This shaft takes a motor rotor's torque, 1.55 N m at peak and up to 2,294 rpm, into the planetary stage of a robot joint. Depths run rearward from the front face of its front bearing, which has a 4 mm bore and is 4 mm wide. Three planets of 34 teeth, module 0.5, profile shift 0.69 and 18.55 mm tip diameter, turn 12 mm from the axis; their teeth lie from 8.65 to 13.65 mm. The stage's ring has 81 teeth, and the ratio must be 7.75. The aluminium rotor hub begins at 15.3 mm and has 5.5 mm of depth for the shaft. Rotor and shaft go in together from behind, while magnets pull the rotor sideways. The stage is greased; 20,000 a year.

1 + 81 / 12 is 7.75, so the sun has 12 teeth. A profile shift of 0.45 avoids undercut and closes the mesh at 12 mm. Its root is only 5.2 mm across, so gear and shaft are one piece of 16MnCr5. Torsion there is about 56 MPa.

The teeth simply run on into the hub as a spline, with their tips ground down to 6.01 mm. One hobbing cut makes both, and no key weakens the shaft. After case-hardening, the journal and the spline's tips are ground.

The front journal is 3.98 mm. Its 0.02 mm of play lets the sun find the middle of the three planets.

Between journal and teeth is a 5.1 mm neck. The planets' tips leave a 5.45 mm opening, so the neck guides the rotor against the magnets' pull before the teeth meet. Lead-ins of 0.4 mm help them mesh, and a centre hole in the front end takes a guiding jig.

CAD program (build123d, mm):

```python
"""Sun shaft, on the Z axis with +z toward the rear. The front bearing's front face is at z = 1, so a depth is z less 1."""

import math
from build123d import *

EDGE = 0.2  # edge break
LEAD = 0.3  # lead-in of seats and spigots
PILOT_BEARING = (4, 10, 4)  # MR104-2Z
BEARING_Z = 1
PILOT_PLAY = 0.02  # the sun's journal slides into its bearing, and finds the middle of the three planets
MODULE = 0.5
PRESSURE_ANGLE = 20
SUN_TEETH, SUN_SHIFT, SUN_D = 12, 0.45, 7.35
THINNING = 0.02  # off each hobbed tooth
TOOTH_LEAD = 0.4  # chamfer on the tooth ends, which slide into mesh
GEAR_Z = 9.4
HUB_Z = 16.3
SPLINE_D = 6  # the sun's teeth run on into the hub, with their tips ground down
SPLINE_PRESS = 0.01
SPLINE_END_Z = 21.5
NECK_D = 5.1  # guides the rotor between the planets' tips before the magnets reach the stator
NECK_Z = BEARING_Z + PILOT_BEARING[2]
CENTRE_HOLE_D = 2.5
CENTRE_HOLE_ANGLE = 90


def polar(radius, angle):
    return radius * math.cos(math.radians(angle)), radius * math.sin(math.radians(angle))


def slope(length, angle):
    return length * math.tan(math.radians(angle))


def broken(corners):
    """The (diameter, z) points of a profile whose corners (diameter, z[, chamfer]) have their chamfers cut."""
    points = []
    for k, (d, z, *size) in enumerate(corners):
        for other in (corners[k - 1], corners[(k + 1) % len(corners)]) if size else ():
            share = size[0] / math.hypot((other[0] - d) / 2, other[1] - z)
            points.append((d + (other[0] - d) * share, z + (other[1] - z) * share))
        if not size:
            points.append((d, z))
    return points


def half_section(*corners):
    """The sketch that is revolved about Z, from corners (diameter, z[, chamfer])."""
    with BuildSketch(Plane.XZ) as section:
        with BuildLine():
            Polyline([(d / 2, z) for d, z in broken(corners)], close=True)
        make_face()
    return section.sketch


def involute_sketch(teeth, shift, thinning, root_d, tip_d, z, round_tips=False):
    """Involute teeth, the first on +x. Their roots are rounded; with round_tips their tips, as the gaps of an internal gear."""
    alpha, pitch_r, step = math.radians(PRESSURE_ANGLE), MODULE * teeth / 2, 360 / teeth
    base_r, thickness = pitch_r * math.cos(alpha), MODULE * (math.pi / 2 + 2 * shift * math.tan(alpha)) - thinning
    low = root_d / 2 if round_tips else max(base_r, root_d / 2 + MODULE / 4)
    high = tip_d / 2 - MODULE * 0.3 if round_tips else tip_d / 2
    flank = []
    for share in (0, 0.1, 0.3, 0.6, 1):
        radius = low + (high - low) * share
        angle = math.acos(base_r / radius)
        flank.append((radius, math.degrees(thickness / 2 / pitch_r + math.tan(alpha) - alpha - math.tan(angle) + angle)))
    with BuildSketch(Plane.XY.offset(z)) as gear:
        with BuildLine() as outline:
            for middle in (k * step for k in range(teeth)):
                rising, falling = [polar(r, middle - a) for r, a in flank], [polar(r, middle + a) for r, a in reversed(flank)]
                Spline(rising)
                ThreePointArc(rising[-1], polar(tip_d / 2, middle), falling[0])
                Spline(falling)
                ThreePointArc(falling[-1], polar(root_d / 2, middle + step / 2), polar(low, middle + step - flank[0][1]))
        make_face()
    return gear.sketch


def root_diameter(teeth, shift):
    return MODULE * (teeth - 2.5 + 2 * shift)


def sun_teeth(z):
    return involute_sketch(SUN_TEETH, SUN_SHIFT, THINNING, root_diameter(SUN_TEETH, SUN_SHIFT), SUN_D, z)


SUN_JOURNAL_D = PILOT_BEARING[0] - PILOT_PLAY
SPLINE_TIP_D = SPLINE_D + SPLINE_PRESS

with BuildPart() as sun:
    extrude(sun_teeth(GEAR_Z), SPLINE_END_Z - GEAR_Z)
    revolve(half_section((0, GEAR_Z), (SUN_D + 2 * EDGE, GEAR_Z, TOOTH_LEAD + EDGE), (SUN_D + 2 * EDGE, HUB_Z), (SPLINE_TIP_D, HUB_Z), (SPLINE_TIP_D, SPLINE_END_Z, LEAD), (0, SPLINE_END_Z)),
            Axis.Z, mode=Mode.INTERSECT)  # the teeth's lead-in, and the spline that takes the rotor's torque
    revolve(half_section((0, BEARING_Z + slope(CENTRE_HOLE_D / 2, 90 - CENTRE_HOLE_ANGLE / 2)), (CENTRE_HOLE_D, BEARING_Z), (SUN_JOURNAL_D, BEARING_Z, EDGE),
                         (SUN_JOURNAL_D, NECK_Z), (NECK_D, NECK_Z, EDGE), (NECK_D, GEAR_Z), (0, GEAR_Z)), Axis.Z)

result = sun.part
```
